Please design the clamping screw for the cable terminals of an 80 A breaker. All distances run along its axis, forward from the front face of a fixed copper plate.

The screw pushes on that plate and so draws a steel cage forward, which squeezes a 25 to 50 mm² cable against the plate's back. The cage carries an M6 x 1 nut, 6 mm long. The nut's front face lies at 6.2 mm with the cage open, and at 15 mm at most on the thinnest cable.

The head has a space 9.4 x 9.5 mm across. It ends at 21 mm, at a ledge with a 7.2 mm hole for the driver. The screw must not come out through this hole, and undoing it must push the cage back. Fitters bring cross or flat drivers and tighten to 3.5 N m. It is live, indoors, at -5 to 40 °C. We need 400,000 a year.

The thrust goes from the nut through the shank into the plate, so this screw works in compression. It is about 3500 / (0.16 × 6) = 3.6 kN, or 3600 / 17.9 = 200 MPa at the thread root, with torsion on top. Boron steel hardened to class 8.8 yields at 640 MPa. At 400,000 a year it is cold headed and its thread rolled, then nickel plated.

The shank is 17 mm long, so the head stays 2 mm clear of the nut on the thinnest cable. The thread starts 1.5 mm under the head, which still covers the nut there. The tip is flat, because a point would dig into the copper.

The 9 mm head cannot pass the 7.2 mm hole. It is 3.8 mm high and meets the ledge after 0.2 mm, so further undoing drives the cage back. A cross recess 2.6 mm deep and a 1.2 mm slot take either driver. The recess stops 1.2 mm above the head's underside, which is enough because the head carries torque but no clamping force.

CAD program (build123d, mm):

```python
"""Terminal screw. z points forward from the head's underside; the copper plate's front face is at z = -17."""

from build123d import *

SCREW_D = 6
SCREW_L = 17
HEAD_D = 9
HEAD_H = 3.8
RECESS = 2.6
SLOT_W = 1.2
SLOT_DEPTH = 1.6
CROSS = [tuple(Vector(p).rotate(Axis.Z, a))[:2] for a in (0, 90, 180, 270)
         for p in ((1.3, -SLOT_W / 2), (3, -SLOT_W / 2), (3, SLOT_W / 2), (1.3, SLOT_W / 2))]


def outline(*points, mode=Mode.ADD):
    face = Face(Wire.make_polygon([Vector(p) for p in points]))
    add(face if face.normal_at().Z > 0 else -face, mode=mode)


with BuildPart() as screw:
    Cylinder(HEAD_D / 2, HEAD_H, align=(Align.CENTER, Align.CENTER, Align.MIN))
    fillet(screw.edges().sort_by(Axis.Z)[-1], 1)
    Cylinder(SCREW_D / 2, SCREW_L, align=(Align.CENTER, Align.CENTER, Align.MAX))
    with BuildSketch(Plane.XY.offset(HEAD_H)):  # cross recess with straight flanks
        outline(*CROSS)
    extrude(amount=-RECESS, mode=Mode.SUBTRACT)
    with BuildSketch(Plane.XY.offset(HEAD_H)):  # slot for a flat blade
        Rectangle(HEAD_D + 1, SLOT_W)
    extrude(amount=-SLOT_DEPTH, mode=Mode.SUBTRACT)

result = screw.part
```
